Please design the front cover of a robot hand's palm, 100 a year, for indoor use. It takes the grip of four fingers, 120 N, on a touch pad. Datum: front face of the 4 mm aluminium frame; y to the back, z up from the arm, x toward the thumb.
- Pad: 0.9 mm rubber on 0.2 mm film, x -44.5 to 24.5, z 62.5 to 124, standing 0.4 mm proud. Film tail at x -20, z 117.5.
- Frame edges take M2 screws at y 2: x -46.1, z 110; -37, 68; 44.7, 112; 38.3, 75. The back cover's 1.2 mm tabs lie on them; it meets you at y 6.
- Knuckle shell above, from z 121 at the left to 129.
- Wrist bracket below: 65 x 31 mm, top at z 58.
- Two 14 mm motors lie along x, from -33 to 9, at z 89.7 and 104, fronts at y -14.5.
- The touch board stands in front of the frame: x -38.5 to 7.5, z 113.5 to 131.5, y -8.6 to -7.
- The thumb swivels about x 28, y -18, from +x to -y, between z 94 and 122. Its 15 mm worm wheel turns with it just below, from z 87.8, and reaches y -25.5. Its bearing arm spans x 22 to 40, up to z 128.2.

The grip has to reach the frame without touching the motors, through a curved cover with a large hole for the thumb. At 100 a year I print it in PA12, which needs no mould for the ribs and side bosses.

The wall is 1.6 mm and keeps that thickness behind the pad's 0.7 mm recess. Ribs of 1.6 mm cross the back of the pad and end at y -15.2, 0.7 mm in front of the motors. Beside the motors, a wall and three feet go on to y 0 and stand on the frame, so the load lands there.

The thumb's window is cut 30° round toward the thumb, so no edge runs out thin, and its rim is rounded by 1 mm. A notch 18.6 mm wide clears the bearing arm. Four side bosses bear on the back cover's tabs, with counterbores for the screw heads. A 4 x 1.2 mm slot passes the film's tail.

The model, in FreeCAD:

```python
"""Palm shell."""

import math
import FreeCAD as App
import Part
from FreeCAD import Vector

SWIVEL = (28, -18, 105)
PALM_ROWS = [(56, -34, 34, -17, 17), (58, -36.7, 36.7, -20, 19), (64, -40, 39.5, -24.5, 21.5), (78, -45, 43.7, -28.5, 24.5), (90, -48, 46, -27.5, 25.5),
             (105, -50, 48.6, -24.5, 26), (120, -51, 50, -23, 26.5), (135, -50.4, 47.5, -21.5, 24.5), (148, -49.5, 44.9, -17, 22.3), (165, -48.5, 43.5, -13, 20)]
PALM_SEAM, PALM_FULLNESS, WALL, SHELL_GAP = 6, 3.5, 1.6, 0.4
PAD_RECESS = 0.7
KNUCKLE_SEAM = [(-54, 121), (-49.5, 123), (-41.5, 125.8), (-25.5, 127.6), (5.5, 128.7), (29, 129), (48, 127.7), (54, 127)]
WINDOW_BLEND = 1  # the rim of the thumb's window is rounded
WINDOW_TURN = 30  # the thumb's window is cut from this far round toward the thumb, so that no edge of it runs out thin
WINDOW = [(-5.2, 107), (-4.1, 116), (-0.5, 122.6), (7.6, 124.8), (18.4, 124.8), (28, 123.8), (33.1, 118.5), (35.2, 106),
          (31.5, 94), (24.3, 88), (12.3, 86.5), (2.8, 87.6), (-3.2, 91.6), (-5.3, 98.5)]
PALM_PAD = [(-44.5, 112.5), (-42.5, 119), (-36.5, 122.5), (-27.5, 123.5), (-17.5, 124), (-8, 123), (-3.2, 118), (-2, 107), (-0.5, 94), (3.5, 87.3), (10.5, 84), (20.5, 82.5),
            (24.5, 79), (24.5, 71.5), (22, 65.5), (16.5, 63), (-2, 62.5), (-21.5, 62.7), (-30, 64.3), (-35.3, 69.5), (-40.5, 82.5), (-43.5, 96.5)]
# a shell screw: which side, its height, and the frame's edge there
PALM_SCREWS = [(-1, 110, 46.1), (-1, 68, 37), (1, 112, 44.7), (1, 75, 38.3)]
COVER_TAB, SCREW_SEAT = 1.2, 2.7
RIB, RIB_EDGE = 1.6, -15.2  # the palm's ribs pass over the thumb's motors
PALM_RIBS = [(76, 21), (96.5, 3.6), (112.3, 3.6), (122.5, 3.6)]  # across the palm: z, and the x at which each ends
PALM_SPINE, PALM_WALL = (2.8, 64, 123.3), (-39.7, 90, 113.1)  # along it: x, z from and to; the second stands on the frame
PALM_FEET = [(-34, -28, 76), (8, 15, 76), (1, 8.5, 112.3)]  # x from and to, z
LEAD_SLOTS, LEAD_SLOT = {"palm": (-20, -22.3, 117.5)}, (4, 1.2)  # the films' tails pass the shell here
FRAME = 4
BRACKET_TOP = 58
BRACKET_HALF = 32.5
BRACKET_FRONT = -15
BRACKET_BACK = 16
BRACKET_R = 10
X, Y, Z = Vector(1, 0, 0), Vector(0, 1, 0), Vector(0, 0, 1)
FAR = 200


def panel(u0, u1, v0, v1, radius=0):
    """A rectangle; a radius rounds its corners."""
    if not radius:
        return Part.Face(Part.makePolygon([Vector(u0, v0, 0), Vector(u1, v0, 0), Vector(u1, v1, 0), Vector(u0, v1, 0), Vector(u0, v0, 0)]))
    centres = [(u0 + radius, v0 + radius, 180), (u1 - radius, v0 + radius, 270), (u1 - radius, v1 - radius, 0), (u0 + radius, v1 - radius, 90)]
    arcs = [Part.makeCircle(radius, Vector(u, v, 0), Z, turn, turn + 90) for u, v, turn in centres]
    edges = []
    for arc, following in zip(arcs, arcs[1:] + arcs[:1]):
        edges += [arc, Part.makeLine(arc.valueAt(arc.LastParameter), following.valueAt(following.FirstParameter))]
    return Part.Face(Part.Wire(edges))


def patch(points):
    """A smooth closed sketch."""
    curve = Part.BSplineCurve()
    curve.interpolate([Vector(u, v, 0) for u, v in points], PeriodicFlag=True)
    return Part.Face(Part.Wire([curve.toShape()]))


def above(points, lift=0.0):
    """All that lies above a smooth line."""
    line = [Vector(u, v + lift, 0) for u, v in points]
    corners = [line[-1], Vector(line[-1].x, FAR, 0), Vector(line[0].x, FAR, 0), line[0]]
    curve = Part.BSplineCurve()
    curve.interpolate(line)
    return Part.Face(Part.Wire([curve.toShape(), *(Part.makeLine(a, b) for a, b in zip(corners, corners[1:]))]))


def prism(axis, sketch, start=-FAR, end=FAR):
    """The sketch extruded along an axis. Its (u, v) are (y, z) for X, (x, z) for Y and (x, y) for Z."""
    turn = App.Rotation()
    if axis == X:
        turn = App.Rotation(Vector(1, 1, 1), 120)
    elif axis == Y:
        turn = App.Rotation(X, 90)
    face = sketch.copy()
    face.Placement = App.Placement(axis * start, turn)
    return face.extrude(axis * (end - start))


def spline(points, start, end):
    """A cubic through points at even parameters, with a given derivative at each end."""
    last = len(points) - 1
    poles = [points[0], points[0] + start * (1 / 3), *points[1:-1], points[-1] - end * (1 / 3), points[-1]]
    for _ in range(40):
        for i in range(1, last):
            a, c = 1 / 4 if i == 1 else 1 / 6, 1 / 4 if i == last - 1 else 1 / 6
            poles[i + 1] = (points[i] - poles[i] * a - poles[i + 2] * c) * (1 / (1 - a - c))
    curve = Part.BSplineCurve()
    curve.buildFromPolesMultsKnots(poles, [4] + [1] * (last - 1) + [4], [float(k) for k in range(last + 1)], False, 3)
    return curve.toShape()


def section(z, x0, x1, y0, y1, mid, fullness):
    """A full oval, widest at y = mid."""
    x, half, edges = (x0 + x1) / 2, (x1 - x0) / 2, []
    for deep in (y1 - mid, y0 - mid):
        fine = []
        for k in range(401):
            t = k * math.pi / 400
            fine.append(Vector(x + half * math.copysign(abs(math.cos(t)) ** (2 / fullness), math.cos(t)),
                               mid + deep * (abs(math.sin(t)) ** (2 / fullness) if 0 < k < 400 else 0), z))
        run = [0]
        for a, b in zip(fine, fine[1:]):
            run.append(run[-1] + (b - a).Length)
        points = [fine[0]]
        for k in range(1, 12):
            s = run[-1] * k / 12
            i = max(j for j in range(400) if run[j] <= s)
            points.append(fine[i] + (fine[i + 1] - fine[i]) * ((s - run[i]) / (run[i + 1] - run[i])))
        points.append(fine[-1])
        if deep < 0:
            points.reverse()
        way = Y * math.copysign(run[-1] / 12, deep)
        edges.append(spline(points, way, way * -1))
    return Part.Wire(edges)


def even(rows, count):
    """Rows at even steps, on curves that pass through the given ones and never overshoot them."""
    steps = [math.hypot(b[0] - a[0], max(abs(v - u) for u, v in zip(a[1:], b[1:]))) for a, b in zip(rows, rows[1:])]
    rates = [[(v - u) / h for u, v in zip(a, b)] for a, b, h in zip(rows, rows[1:], steps)]
    slopes = [rates[0], *([2 * p * q / (p + q) if p * q > 0 else 0 for p, q in zip(a, b)] for a, b in zip(rates, rates[1:])), rates[-1]]
    out = []
    for i in range(count):
        s, k = i * sum(steps) / (count - 1), 0
        while k < len(steps) - 1 and s > steps[k]:
            s, k = s - steps[k], k + 1
        t, h = s / steps[k], steps[k]
        out.append([(1 + 2 * t) * (1 - t) ** 2 * a + t * (1 - t) ** 2 * h * p + t * t * (3 - 2 * t) * b + t * t * (t - 1) * h * q
                    for a, b, p, q in zip(rows[k], rows[k + 1], slopes[k], slopes[k + 1])])
    return out


def skin(rows, mid, fullness, count):
    return Part.makeLoft([section(*row, mid, fullness) for row in even(rows, count)], True, False, False, 8)


def palm_skin(depth=0.0):
    """The palm's outer body, or the body that lies this deep under it."""
    rows = []
    for k, row in enumerate(PALM_ROWS):
        a, b = PALM_ROWS[max(k - 1, 0)], PALM_ROWS[min(k + 1, len(PALM_ROWS) - 1)]
        lean = [min(math.hypot(1, (b[i] - a[i]) / (b[0] - a[0])), 1.25) for i in range(5)]
        rows.append((row[0] - abs(depth) / 4 * (k == 0) + abs(depth) / 4 * (k == len(PALM_ROWS) - 1),
                     *(row[i] + depth * lean[i] * (1 if i % 2 else -1) for i in range(1, 5))))
    return skin(rows, PALM_SEAM, PALM_FULLNESS, 22)


BRACKET_PLAN = (-BRACKET_HALF, BRACKET_HALF, BRACKET_FRONT, BRACKET_BACK)
MID_WALL = palm_skin(WALL / 2)  # what joins the wall from inside reaches to the middle of it


def palm_hollow():
    """The whole shell, before it is parted."""
    room = palm_skin(WALL).common(prism(Z, panel(-FAR, FAR, -FAR, FAR), PALM_ROWS[0][0] + 1.5, FAR))
    shell = palm_skin().cut(room)
    return shell.cut(prism(Z, panel(*(v + math.copysign(SHELL_GAP, v) for v in BRACKET_PLAN), BRACKET_R + SHELL_GAP), 0, BRACKET_TOP + 1))


def shell_screw_holes(shell, screws):
    for way, z, edge in screws:
        shell = shell.cut(Part.makeCylinder(1.15, FAR, Vector(way * (edge - 1), FRAME / 2, z), X * way))
    return shell


def front_bosses(shell, screws):
    """Bosses that bear on the back cover's tabs, with a counterbore for the screw's head."""
    for way, z, edge in screws:
        shell = shell.fuse(prism(X, panel(-1.6, PALM_SEAM - 0.1, z - 3.3, z + 3.3), way * edge, way * FAR).common(MID_WALL))
        shell = shell.cut(prism(X, panel(-1.2, FAR, z - 3.5, z + 3.5), way * 30, way * (edge + COVER_TAB)))
        shell = shell.cut(Part.makeCylinder(2.2, FAR, Vector(way * (edge + SCREW_SEAT), FRAME / 2, z), X * way))
    return shell_screw_holes(shell, screws)


def grown(points, by):
    """A clockwise outline, moved outward."""
    out = []
    for k, p in enumerate(points):
        at = Vector(p[0], p[1], 0)
        ahead = Vector(*points[(k + 1) % len(points)]) - at
        behind = at - Vector(*points[k - 1])
        ahead.normalize()
        behind.normalize()
        way = ahead + behind
        way.normalize()
        out.append((p[0] - by * way.y, p[1] + by * way.x))
    return out


def recess(points):
    return prism(Y, patch(grown(points, 0.2)), -FAR, 0).cut(palm_skin(PAD_RECESS))


def backing(points):
    """What makes up the wall behind a pad's recess."""
    return MID_WALL.common(prism(Y, patch(grown(points, 1)), -FAR, 0)).cut(palm_skin(WALL + PAD_RECESS))


def ribs(shell, sketches, edge):
    """Ribs that reach from the front wall back to y = edge."""
    for sketch in sketches:
        shell = shell.fuse(prism(Y, sketch, -40, edge).common(MID_WALL))
    return shell


def across(x0, x1, z):
    return panel(x0, x1, z - RIB / 2, z + RIB / 2)


def along(x, z0, z1):
    return panel(x - RIB / 2, x + RIB / 2, z0, z1)


def lead_slot(name):
    (x, _, z), (width, height) = LEAD_SLOTS[name], LEAD_SLOT
    r = height / 2
    x0, x1 = x - width / 2 + r, x + width / 2 - r
    sketch = Part.Face(Part.Wire([
        Part.makeLine(Vector(x0, z - r, 0), Vector(x1, z - r, 0)),
        Part.Arc(Vector(x1, z - r, 0), Vector(x1 + r, z, 0), Vector(x1, z + r, 0)).toShape(),
        Part.makeLine(Vector(x1, z + r, 0), Vector(x0, z + r, 0)),
        Part.Arc(Vector(x0, z + r, 0), Vector(x0 - r, z, 0), Vector(x0, z - r, 0)).toShape(),
    ]))
    return prism(Y, sketch, -FAR, RIB_EDGE)


def make_palm_shell():
    shell = palm_hollow()
    shell = shell.cut(prism(Y, above(KNUCKLE_SEAM, -0.1)))
    shell = shell.common(prism(Z, panel(-FAR, FAR, -FAR, PALM_SEAM - 0.1)))
    shell = shell.fuse(backing(PALM_PAD))
    shell = ribs(shell, [*(across(PALM_WALL[0], end, z) for z, end in PALM_RIBS), along(*PALM_SPINE)], RIB_EDGE)
    shell = ribs(shell, [*(across(*foot) for foot in PALM_FEET), along(*PALM_WALL)], 0)
    shell = shell.removeSplitter()
    shell = shell.cut(recess(PALM_PAD))
    shell = front_bosses(shell, PALM_SCREWS)
    shell = shell.removeSplitter()
    shell = shell.cut(prism(Y, patch(WINDOW), -FAR, -18).rotated(Vector(0, 0, 0), Z, WINDOW_TURN))
    # the window's rim is the longest edge on the thumb's side
    rim = max((e for e in shell.Edges if e.BoundBox.XMin > 5), key=lambda e: e.Length)
    shell = shell.makeFillet(WINDOW_BLEND, [rim])
    shell = shell.cut(prism(Y, panel(SWIVEL[0] - 6.3, SWIVEL[0] + 12.3, SWIVEL[2], FAR), -FAR, -4))  # notch for the thumb block's arm
    return shell.cut(lead_slot("palm"))


result = make_palm_shell()
Part.show(result)
```
